Five of these plates in a row, 2,500 a year, form the 900 mm magnet track of a linear motor. Each carries eighteen magnets of 8 × 30 × 4 mm at 10 mm pitch, skewed 3°, with alternating poles and about 1 T at their faces; the pitch must run on across the joints. Taking the plate's middle and underside as datum, the magnets' undersides lie at 4 mm height. The plate rests in an aluminium seat 47.3 mm wide, whose holes for M4 screws from below are at x −60, 10 and 60, y ±19.5. The screws reach 4.5 mm above the seat. A moving iron core pulls upward with 680 N over 140 mm and pushes along the track with up to 300 N. The surroundings are dry.

The plate closes the magnetic circuit, so it must be steel; S235 flat bar is enough. Half a magnet's flux, 4 mm of width at 1 T, returns through the 4 mm of steel under the pockets, which puts about 1 T in the steel.

Each magnet gets a milled pocket 0.5 mm deep and 8.1 mm wide, which sets pitch and skew without a bonding jig. The pocket is 35.4 mm long because its corners have a 2.6 mm radius, which leaves 30.2 mm of straight side for the magnet. Outside the pockets the plate is 4.5 mm thick, which gives the M4 threads their full length.

The ends lean 3° with the magnets and are milled to 179.96 mm, so butted plates carry the pitch on. The middle screw pair at x 10 stops a plate going in reversed. Both faces are ground, and the plate is zinc plated against rust.

The part in build123d (millimetres):

```python
"""Track plate."""

import math
from build123d import *

POLE = 10
TRACK_POLES = 18
TRACK_L = POLE * TRACK_POLES
TRACK_W = 47
TRACK_T = 4
TRACK_GAP = 0.04
POCKET, POCKET_DEPTH, POCKET_R = (8.1, 35.4), 0.5, 2.6  # each magnet lies in a pocket, which sets its pitch and skew
TRACK_SCREW_X, TRACK_SCREW_Y = (-60, 10, 60), 19.5  # the middle pair is off centre, so a segment fits with its poles one way only
SKEW = 3
SIDES = (-1, 1)


def row(pitch, count):
    return [(k - (count - 1) / 2) * pitch for k in range(count)]


TRACK_HOLES = [(x, s * TRACK_SCREW_Y) for s in SIDES for x in TRACK_SCREW_X]


def track_outline():
    """A segment from above; its ends lean with the magnets."""
    end, side = (TRACK_L - TRACK_GAP) / 2, TRACK_W / 2
    lean = side * math.tan(math.radians(SKEW))
    return [(-end + lean, -side), (end + lean, -side), (end - lean, side), (-end - lean, side)]


with BuildPart() as plate:
    with BuildSketch():
        Polygon(*track_outline(), align=None)
    extrude(amount=TRACK_T + POCKET_DEPTH)
    with BuildSketch(Plane.XY.offset(TRACK_T)):
        with Locations(*[(x, 0) for x in row(POLE, TRACK_POLES)]):
            RectangleRounded(*POCKET, POCKET_R, rotation=SKEW)
    extrude(amount=POCKET_DEPTH, mode=Mode.SUBTRACT)
    with Locations(*TRACK_HOLES):
        Hole(4 / 2)

result = plate.part
```
